Design the rear thorax segment of a life-size cockroach dummy with visible skin texture, 20 a year. All positions run aft from the nose (x) and up from the table (z), on the midline. The segment in front enters with a 6 × 2.6 mm oval peg at z 10, as far as x 20.5; the abdomen behind has a socket for the same peg from x 25.7, 2.1 mm deep. A breastplate 3.4 mm long and 9.6 wide, carrying the hind legs, comes up from below at x 23.6. The floor of a slot in its top, 3.2 mm wide and 1.5 deep, must seat at z 7.0, and its 1.2 mm thread-forming screw reaches 2.3 mm further. The folded leg roots need a hollow belly.

On top, a backpack board 10.4 mm wide has its underside at z 14.7, with a 3 × 1 mm disc magnet under it at x 23.1. Students drop it on by hand, up to 0.8 mm off, and press its edges. The back here is 21 mm wide and 14 high.

Skin texture and a hollow belly at 20 a year point to resin printing, back upward, so that supports mark only the belly.

The front socket is the peg plus 0.05 mm all round for glue; the rear peg has a 0.4 mm chamfer to find its hole. Between the leg hollows a rib 2.8 mm wide comes down to z 7.0. Its 1.05 mm pilot is 2.9 mm deep, so the screw's 2.3 mm never bottoms and the breastplate is drawn tight. The pocket's ceiling is at z 8.7, 0.2 mm over the breastplate's top: with no gap there, a print 0.1 mm over would seat on the ceiling and not on the rib.

For the backpack, a 5 mm collar rises out of the back with a pocket 3.1 mm wide and 2.3 mm deep below the board. It takes a fixed magnet and the board's own. The top 0.8 mm flares at 45 degrees, which guides in a disc set down that far off centre. A cross rib 7.4 mm long stops 0.05 mm under the board: the magnets should touch first, and a pressed edge lands on the rib before the board can tip far. But disc magnets commonly vary by 0.1 mm in thickness. On the floor of a pocket 2 mm deep, two thin ones would stand 0.2 mm low, and the board would land on the rib with the magnets still 0.15 mm apart. So the pocket has 0.3 mm more for glue, of which two thick magnets leave 0.1 mm. The fixed magnet is set in it while it clings to the board's own, with the board pressed down on a 0.05 mm film over the rib. The board's magnet is first wiped with wax, as glue that rises round the fixed one would otherwise hold the backpack for good. Dummy and backpack then stay a pair, as another board's magnet may be up to 0.2 mm thinner.

The part in CadQuery (millimetres):

```python
"""Metathorax."""

import math
import cadquery as cq

SKIN = [  # x, half width, height of the rim, of the crown and of the belly
    (0.9, 2.8, 4.2, 6.6, 4.4), (1.5, 4.0, 3.9, 7.4, 4.3), (2.5, 5.4, 3.6, 8.5, 4.3), (4.5, 7.2, 3.5, 10.2, 4.3),
    (7, 8.4, 3.8, 11.6, 4.2), (11, 9.2, 4.4, 12.8, 4.2), (15, 10.0, 5.2, 13.9, 4.2), (20, 10.3, 6.0, 14.0, 4.2),
    (25, 10.6, 5.9, 13.9, 4.2), (30, 10.6, 6.4, 13.8, 4.1), (36, 10.7, 5.9, 13.6, 3.8), (42, 10.8, 5.2, 13.0, 3.4),
    (48, 10.5, 4.1, 11.5, 2.5), (54, 9.8, 2.9, 9.2, 1.4), (59, 7.9, 2.2, 6.6, 0.9), (62, 5.3, 2.0, 4.6, 1.0),
    (63.8, 2.0, 1.9, 2.9, 1.3)]
FULLNESS = 2.15  # of the back's arch: 2 is an ellipse
LIP = 0.8  # the beaded margin of the plates
SHIELD_RELIEF = [  # x, y, height, length, width of the head shield's dish, humps and furrows
    (4.4, 0, -0.6, 1.7, 1.6), (6.4, 2.8, 0.45, 1.6, 1.3), (4.6, 4.8, -0.8, 1.6, 1.0)]
SEAMS = [(18.5, 1.8), (25.7, 2.3)]  # rear edge of the plate before and of this one: x on the midline, sweep of its lobes
SHINGLE = 0.3  # each plate starts so far under the one before
FOLD_WIDTH, FOLD_DEPTH = 0.3, 0.6  # the crease at each seam
STIPPLE_R, STIPPLE_DEPTH, STIPPLE_ROW_STEP = 0.2, 0.07, 0.9  # the thoracic plates' flanks are finely stippled, in rows before the rear edge
STIPPLE_ANGLES = range(24, 62, 6)
PLATE_ROWS = 5
SPIGOT, SPIGOT_Z, SPIGOT_LENGTH = (6, 2.6), 10, 2
GLUE_GAP = 0.1
# ring: the O-ring's cord; eye: a radius, the boss's too
ROOT = dict(head=(3.0, 0.4), sleeve=1.9, ring=0.8, tongue=1.7, boss=3.1, eye=1.7, floor=1.85)  # body-coxa
HIP = dict(head=(2.8, 0.3), ring=0.6, tongue=1.5, boss=1.6, floor=1.65)  # coxa-femur
RING_SQUEEZE = 0.23
LEAD_IN = 0.1  # the countersink at the pilot hole's mouth
HEAD_CLEAR = 0.15
COXA_NECK = 3.0
STERNUM_HALF, STERNUM_TOP, STERNUM_WAIST, STERNUM_EDGE = ROOT["boss"] + ROOT["tongue"], 2.6, 1.1, 0.4  # top and waist from the roots' axis
RIB_WIDTH = 2.8
RIB_PILOT = 1.05
RIB_PILOT_DEPTH = 2.9
RECESS_HALF_WIDTH, RECESS_FRONT, RECESS_GAP = 5.1, 2.5, 0.2
LEGS = {  # x and z of the root, length of the coxa
    "middle": ((15.2, 5.6), 7.6),
    "hind": ((23.6, 5.9), 6.4)}
PACK_AT = (31.8, 0, 14.7)
MAGNET_D, MAGNET_T, MAGNET_AT = 3, 1, (-8.7, 0)  # x and y from PACK_AT
BED_D, BED_GAP, BED_FLARE = 5, 0.1, 0.9  # the collar round each magnet, its top under the board, and the height of its 45 degree mouth
SEAT_GLUE = 0.3  # under the fixed magnet, which is set while it clings to the board's own: the two together vary by 0.2
REST, REST_GAP = (7.4, 1.4), 0.05  # the rib across each collar: the board's edge bears 4 N before the magnets let go
ON_FLOOR = (True, True, False)


def skin(x):
    """Half width, rim, crown and belly at x, on curves through the rows that never overshoot them."""
    rates = [[(v - u) / (b[0] - a[0]) for u, v in zip(a[1:], b[1:])] for a, b in zip(SKIN, SKIN[1:])]
    slopes = [rates[0], *([2 * p * q / (p + q) if p * q > 0 else 0 for p, q in zip(a, b)] for a, b in zip(rates, rates[1:])), rates[-1]]
    k = min(max(sum(row[0] <= x for row in SKIN) - 1, 0), len(SKIN) - 2)
    step = SKIN[k + 1][0] - SKIN[k][0]
    t = (x - SKIN[k][0]) / step
    return [(1 + 2 * t) * (1 - t) ** 2 * a + t * (1 - t) ** 2 * step * p + t * t * (3 - 2 * t) * b + t * t * (t - 1) * step * q
            for a, b, p, q in zip(SKIN[k][1:], SKIN[k + 1][1:], slopes[k], slopes[k + 1])]


def back(x, angle, sunk=0.0):
    """y and z on the back at x, from the right rim (0 degrees) over the crown to the left rim (180)."""
    half, rim, crown, _ = skin(x)
    half, rim, crown = half - sunk, rim + LIP / 2 + 0.2 * sunk, crown - sunk * min(1, (crown - rim) / 5)
    across, up = math.cos(math.radians(angle)), math.sin(math.radians(angle))
    reach = (abs(across) ** FULLNESS + abs(up) ** FULLNESS) ** (-1 / FULLNESS)
    y, z = half * reach * across, rim + (crown - rim) * reach * up
    relief = sum(high * math.exp(-((x - at) / long) ** 2 - ((abs(y) - out) / wide) ** 2) for at, out, high, long, wide in SHIELD_RELIEF)
    return y, z + relief * min(1, 3 * up)


def over_back(x, angle, height, sunk=0.0):
    """A plane so high over the back: its x points out of the skin, its z round the body."""
    at, ahead, aside = (cq.Vector(u, *back(u, turn, sunk)) for u, turn in ((x, angle), (x + 0.1, angle), (x, angle + 1)))
    out = (aside - at).cross(ahead - at).normalized()
    return cq.Plane(origin=at + out * height, xDir=out, normal=aside - at)


def dimple(x, angle, radius, depth, sunk=0.0):
    """The ball that leaves a dimple in the back."""
    return cq.Workplane(over_back(x, angle, radius - depth, sunk)).sphere(radius, combine=False).val()


def both_flanks(angles):
    return [turn for angle in angles for turn in (angle, 180 - angle)]


def stipple(seam, rows, sunk):
    """Staggered rows of pits before a thoracic plate's rear edge."""
    stations = [(seam[0] - (k + 0.5) * STIPPLE_ROW_STEP, k % 2 * STIPPLE_ANGLES.step / 2) for k in range(rows)]
    return cq.Compound.makeCompound(
        [dimple(x, turn, STIPPLE_R, STIPPLE_DEPTH, sunk(x)) for x, shift in stations for turn in both_flanks(angle + shift for angle in STIPPLE_ANGLES)])


def body_section(x, sunk, step=15):
    """The body's outline at x: back, beaded margins and belly."""
    arch = [back(x, angle, sunk) for angle in range(0, 181, step)]
    (half, rim), belly = arch[0], skin(x)[3] + 0.4 * sunk
    under = [((half - LIP) * s / 3, belly + (rim - 0.8 * LIP - belly) * abs(s / 3) ** 2.5) for s in range(-3, 4)]
    return (
        cq.Workplane("YZ", origin=(x, 0, 0))
        .spline(arch)
        .threePointArc((-half - LIP / 8, rim - LIP / 2), under[0])
        .spline(under[1:], includeCurrent=True)
        .threePointArc((half + LIP / 8, rim - LIP / 2), arch[0])
        .close()
        .val()
    )


def behind(seam, further=0.0):
    """All that lies behind a thoracic plate's rear edge."""
    x, sweep = seam
    half = skin(x + sweep)[0] + 0.5
    edge = [(x + further + sweep * 1.15 * abs(k / 4) ** 3, half * k / 4) for k in range(-4, 5)]
    far = SKIN[-1][0] + 10
    return (
        cq.Workplane("XY")
        .spline(edge)
        .lineTo(edge[-1][0], half + 5)
        .lineTo(far, half + 5)
        .lineTo(far, -half - 5)
        .lineTo(edge[0][0], -half - 5)
        .close()
        .extrude(20)
    )


def fold(seam):
    """The floor of the crease behind a thoracic plate."""
    first, last = seam[0] - 0.3, sum(seam) + 0.6
    floor = cq.Solid.makeLoft([body_section(first + (last - first) * k / 2, FOLD_DEPTH) for k in range(3)])
    return cq.Workplane(obj=floor).intersect(behind(seam)).cut(behind(seam, 1.5 * FOLD_WIDTH))


def spigot(seam, grow=0.0):
    """The oval peg by which a segment locates in the next; grown, the socket for it."""
    peg = (
        cq.Workplane("YZ", origin=(seam[0] - 0.5, 0, SPIGOT_Z))
        .slot2D(SPIGOT[0] + 2 * grow, SPIGOT[1] + 2 * grow)
        .extrude(SPIGOT_LENGTH + 0.5 + 2 * grow)
    )
    return peg if grow else peg.faces(">X").edges().chamfer(0.4)


def grip(hinge):
    """From the boss to the screw's head: the sleeve's length."""
    return round(hinge["tongue"] + hinge["ring"] * (1 - RING_SQUEEZE), 2)


def lap_height(hinge):
    """Of an upright hinge's lap face over the floor."""
    return HEAD_CLEAR + hinge["head"][1] + grip(hinge)


def led_in_hole(x, d, mouth, depth):
    """A hole up from its countersunk mouth at that height."""
    return (
        cq.Workplane("XZ", origin=(x, 0, 0))
        .polyline([(0, mouth - LEAD_IN), (d / 2 + 2 * LEAD_IN, mouth - LEAD_IN), (d / 2, mouth + LEAD_IN), (d / 2, mouth + depth), (0, mouth + depth)])
        .close()
        .revolve(360, (0, 0, 0), (0, 1, 0))
    )


def leg_recess(root, coxa):
    """The hollow in which a pair of legs' coxae and their screws lie, and the pocket for its sternum, with the rib that this is screwed to."""
    x, z = root
    top, front, rear = z + ROOT["floor"] + RECESS_GAP, x - RECESS_FRONT, x + coxa + HIP["floor"]
    hollow = (
        cq.Workplane("XZ")
        .polyline([(front, 0), (rear, 0), (rear, lap_height(HIP) + HIP["boss"] + RECESS_GAP), (x + COXA_NECK, top), (x - ROOT["eye"], top), (front, z + ROOT["eye"] / 2)])
        .close()
        .extrude(RECESS_HALF_WIDTH, both=True)
    )
    slot_width = ROOT["sleeve"] + 2 * ROOT["ring"] + RECESS_GAP
    screws = (
        cq.Workplane("XZ", origin=(x, 0, z / 2))
        .slot2D(z + slot_width, slot_width, 90)
        .extrude(ROOT["boss"] + grip(ROOT) + ROOT["head"][1] + RECESS_GAP, both=True)
    )
    pocket = (  # clear of the sternum's top, so that it seats on the rib
        cq.Workplane("XY", origin=(x, 0, z))
        .box(2 * ROOT["eye"] + RECESS_GAP, 2 * STERNUM_HALF + RECESS_GAP, STERNUM_TOP + RECESS_GAP, centered=ON_FLOOR)
        .faces(">Z").edges().chamfer(STERNUM_EDGE)
    )
    rib = (
        cq.Workplane("XY", origin=(x, 0, z + STERNUM_WAIST))
        .box(2 * ROOT["eye"] + RECESS_GAP, RIB_WIDTH, STERNUM_TOP, centered=ON_FLOOR)
    )
    return hollow.union(screws).union(pocket).cut(rib).union(led_in_hole(x, RIB_PILOT, z + STERNUM_WAIST, RIB_PILOT_DEPTH))


def magnet_bed(x, y):
    foot = 3 * MAGNET_T
    collar = (
        cq.Workplane("XY", origin=(PACK_AT[0] + x, y, PACK_AT[2] - foot))
        .circle(BED_D / 2)
        .extrude(foot - BED_GAP)
    )
    rest = (
        cq.Workplane("XY", origin=(PACK_AT[0] + x, 0, PACK_AT[2] - foot))
        .slot2D(*REST, 90)
        .extrude(foot - REST_GAP)
    )
    return collar.union(rest)


def magnet_seat(x, y):
    """The pocket for a magnet in the back, under a flared mouth that gathers the backpack's magnet from 0.8 mm aside."""
    radius, depth = (MAGNET_D + GLUE_GAP) / 2, 2 * MAGNET_T + SEAT_GLUE
    return (
        cq.Workplane("XZ", origin=(PACK_AT[0] + x, y, PACK_AT[2]))
        .polyline([(0, -depth), (radius, -depth), (radius, -BED_FLARE), (radius + BED_FLARE, 0), (0, 0)])
        .close()
        .revolve(360, (0, 0, 0), (0, 1, 0))
    )


def thoracic_segment(before, seam):
    """The segment between two seams: it starts sunk under the plate before, and swells to its own rear edge."""
    first, last = before[0] - 0.3, sum(seam) + 0.8
    sunk = lambda x: SHINGLE * ((last - x) / (last - first)) ** 2
    plate = cq.Solid.makeLoft([body_section(x, sunk(x)) for x in (first + (last - first) * i / 5 for i in range(6))])
    segment = (
        cq.Workplane(obj=plate)
        .intersect(behind(before, FOLD_WIDTH))
        .cut(behind(seam))
        .cut(stipple(seam, PLATE_ROWS, sunk))
        .union(fold(before))
        .union(spigot(seam))
        .cut(spigot(before, GLUE_GAP / 2))
    )
    for root, coxa in LEGS.values():
        segment = segment.cut(leg_recess(root, coxa))
    return segment


result = (
    thoracic_segment(*SEAMS)
    .union(magnet_bed(*MAGNET_AT))
    .cut(magnet_seat(*MAGNET_AT))
)
```
